Please design the stop that limits how far the exhaust reeds of a vacuum pump can open. It also clamps their common root to the seat.

The datum is midway between two M5 screws, 20 mm apart, on the flat seat. The reeds are 0.2 mm spring steel: three fingers, 17 mm wide at 20 mm pitch, free from 9 mm above the datum up to their tips at 43 mm. Below that they are one plate, down to −6 mm. Each finger covers a 12 mm outlet centred 34 mm above the datum.

The reeds beat 71 times a second, so they must bend gently, to no more than about 200 MPa, yet open roughly the outlet's own area. Gas pushes them against the stop with an estimated 0.07 MPa over each outlet. The recess round the seat is 64 mm wide and runs from −9 to 47 mm. The pump's hot oil stands in it to about 20 mm above the datum, with oil mist above. Volume: 3,000 a year.

The stop decides the reeds' bending stress, so its face is a curve and not a sharp bend. The reeds roll on to a 102 mm radius: 190,000 × 0.2 / (2 × 102) = 186 MPa.

The curve starts 7 mm above the screws, turns through 10° and runs on straight. Over the middle of each outlet the face then stands about 3.15 mm above the closed reed. That opens π × 12 × 3.15 = 119 mm², against 113 mm² for the outlet. The flat part below the curve clamps the reeds' root.

It is one 2 mm plate of 304 stainless steel, cut to a 57 × 49 mm outline that backs all three fingers to their tips. Gas pushes with 3 × 0.07 × 113 = 24 N. At the screw holes, 34 mm away, this gives 24 × 34 × 6 / (46 × 2²) = 27 MPa, so the stop hardly moves. The blank is laser cut. Rolls can't curve only the middle 18 mm of a 49 mm blank, so a radiused punch presses it into a urethane pad on a press brake, which needs no matching die. The punch's radius is made smaller than 100 mm, to allow for springback.

The part in CadQuery (millimetres):

```python
"""Reed stop: y runs from the screws to the reeds' tips; z = 0 is its underside, which lies on the reeds, 0.2 mm above the seat."""

import math
import cadquery as cq

PLENUM_Y = 182
OUTLET_PITCH = 20
REED_Z = -50
REED_SCREWS = [(PLENUM_Y + k * OUTLET_PITCH, REED_Z) for k in (-0.5, 0.5)]
REED_W = 17
REED_ROOT = 9
REED_L = 43
REED_HEEL = 6
STOP_T = 2
STOP_ANGLE = 10

REED_SPAN = 2 * OUTLET_PITCH + REED_W
REED_HOLES = [(y - PLENUM_Y, 0) for y, _ in REED_SCREWS]

STOP_BEND, STOP_R, STOP_K = REED_ROOT + 7, 100, 0.5  # the reeds roll on to this curve

allowance = math.radians(STOP_ANGLE) * (STOP_R + STOP_K * STOP_T)
start = STOP_BEND - allowance / 2
tip = REED_L - start - allowance  # flat length beyond the bend


def on_bend(radius, angle):
    """Point (y, z) on the bend, at an angle in degrees from its start."""
    a = math.radians(angle)
    return (start + radius * math.sin(a), STOP_T + STOP_R - radius * math.cos(a))


stop = (
    cq.Workplane("YZ")
    .moveTo(-REED_HEEL, 0)
    .lineTo(start, 0)
    .threePointArc(
        on_bend(STOP_R + STOP_T, STOP_ANGLE / 2), on_bend(STOP_R + STOP_T, STOP_ANGLE)
    )
    .polarLine(tip, STOP_ANGLE)
    .polarLine(STOP_T, STOP_ANGLE + 90)
    .polarLine(tip, STOP_ANGLE + 180)
    .threePointArc(on_bend(STOP_R, STOP_ANGLE / 2), (start, STOP_T))
    .lineTo(-REED_HEEL, STOP_T)
    .close()
    .extrude(REED_SPAN / 2, both=True)
    .faces("<Y or >Y")
    .edges("not |X")
    .fillet(6)
)
holes = cq.Workplane("XY").pushPoints(REED_HOLES).circle(5.5 / 2).extrude(STOP_T)

result = stop.cut(holes)
```
